The side handle of a copper chocolate pot is a tubular socket with a grip in it. This plate joins the socket to the pot's thin wall. The datum is the point where the handle's axis meets the wall.

- The wall is a cone of 39.7 mm radius at the datum, closing upward at 4.5° a side. It stays straight for 43 mm below the datum.
- The handle's axis rises outward at 12.5°.
- The socket is 14 mm across at 5.6 mm from the wall and widens beyond. Its 1.5 mm thick root can be spread behind the plate, then brazed.
- Rivets of 4 mm sit in the wall 23° either side of the datum at its height, and 24.5 mm below it.
- The hand may lift with 50 N, 120 mm out along the axis.
- It is seen from outside and should look of the period. 1,000 a year.

The lift puts 5.9 Nm on a thin wall, so the plate has to reach well beyond the socket. It is 2 mm copper, laser-cut and pressed to the wall's curve.

Its outline is a shield 46 mm wide and 52 mm high. The broad top takes two rivets and the point runs down to the third, which pulls hardest when the hand lifts: about 5,860 / 24.5 = 239 N. Every rivet keeps at least 6 mm, 1.5 diameters, to the edge.

A boss is pressed out along the handle's axis and its top drilled away. That leaves a collar with a 14 mm bore and a 2 mm wall, ending 5.6 mm from the pot, where the socket's cone seats. Behind, the bore opens in a 3.2 mm radius. This gives the socket's root room to spread, so the collar is gripped from both sides and braze does not hold it alone.

The part in CadQuery (millimetres):

```python
"""Handle plate.

The origin is the datum; z runs out along the handle's axis and x points down, square to it.
Heights on the wall (HANDLE_Z, RIVETS) are from the pot's foot.
"""

from math import radians, tan
import cadquery as cq

THIN = 0.8  # sheet of body, bottom, spout and lid
PLATE_T = 2  # sheet of the handle plate, which brazing leaves soft
GAP = 0.05  # room for solder in a lap
BODY_H = 192
NECK_R = 33
TAPER = 4.5
WIRE_D = 2  # wire in the rolled rim
WIRE_Z = BODY_H - THIN - WIRE_D / 2
HANDLE_Z, HANDLE_RISE = 104.5, 12.5
PLATE_TOP = (-12, 0, 60)
PLATE_SIDE = [(-9, 23, 9), (8, 23, 8), (17.5, 14, 25)]
PLATE_POINT = (42.5, 0, 2)
BOSS_BORE, BOSS_H, BOSS_BLEND = 14, 5.6, 1.2  # the collar round the socket, its height from the wall
RIVETS = [(-23, HANDLE_Z), (23, HANDLE_Z), (0, 80)]  # (degrees, z) on the wall
RIVET_HOLE = 4.2


def wall_r(z):
    """Outside radius of the straight part of the wall."""
    return NECK_R + (WIRE_Z - z) * tan(radians(TAPER))


def on_wall(turn, z):
    """A place on the wall, so many degrees from the handle, with its z pointing outward."""
    return cq.Location((0, 0, 0), (0, 0, 1), turn) * cq.Location((wall_r(z), 0, z), (0, 1, 0), 90 - TAPER)


HANDLE = cq.Location((wall_r(HANDLE_Z), 0, HANDLE_Z), (0, 1, 0), 90 - HANDLE_RISE)
RIVET_PLACES = [on_wall(turn, z) for turn, z in RIVETS]


def wall_cone(out):
    """All that lies within a distance of the straight wall's outside."""
    cone = cq.Solid.makeCone(wall_r(0) + out, wall_r(2 * BODY_H) + out, 2 * BODY_H)
    return cq.Workplane(obj=cone).rotate((0, 0, 0), (0, 0, 1), 180)


def blended(out, stub, radius):
    """That cone with a stub blended into it."""
    return wall_cone(out).union(stub).edges("not (%CIRCLE or %LINE)").fillet(radius)


def plate_form(out):
    """All that lies behind the handle plate's face that is so far out: the wall, and the collar."""
    boss = cq.Solid.makeCylinder(BOSS_BORE / 2 + out, 3 * BOSS_H, cq.Vector(0, 0, -BOSS_H)).moved(HANDLE)
    form = blended(GAP + out, cq.Workplane(obj=boss), BOSS_BLEND + PLATE_T - out)
    return cq.Workplane(obj=form.val().moved(HANDLE.inverse))


corners = [PLATE_TOP, *[(x, -y, r) for x, y, r in PLATE_SIDE], PLATE_POINT, *PLATE_SIDE[::-1]]
shield = (
    cq.Workplane("XY", origin=(0, 0, BOSS_H))
    .polyline([c[:2] for c in corners])
    .close()
    .extrude(-NECK_R)
)
for x, y, radius in corners:
    upright = cq.selectors.NearestToPointSelector((x, y, BOSS_H - NECK_R / 2))
    shield = shield.edges(upright).fillet(radius)

rivet_holes = (
    cq.Workplane("XY")
    .pushPoints([HANDLE.inverse * place for place in RIVET_PLACES])
    .cylinder(4 * PLATE_T, RIVET_HOLE / 2)
)

result = shield.intersect(plate_form(PLATE_T)).cut(plate_form(0)).cut(rivet_holes)
```
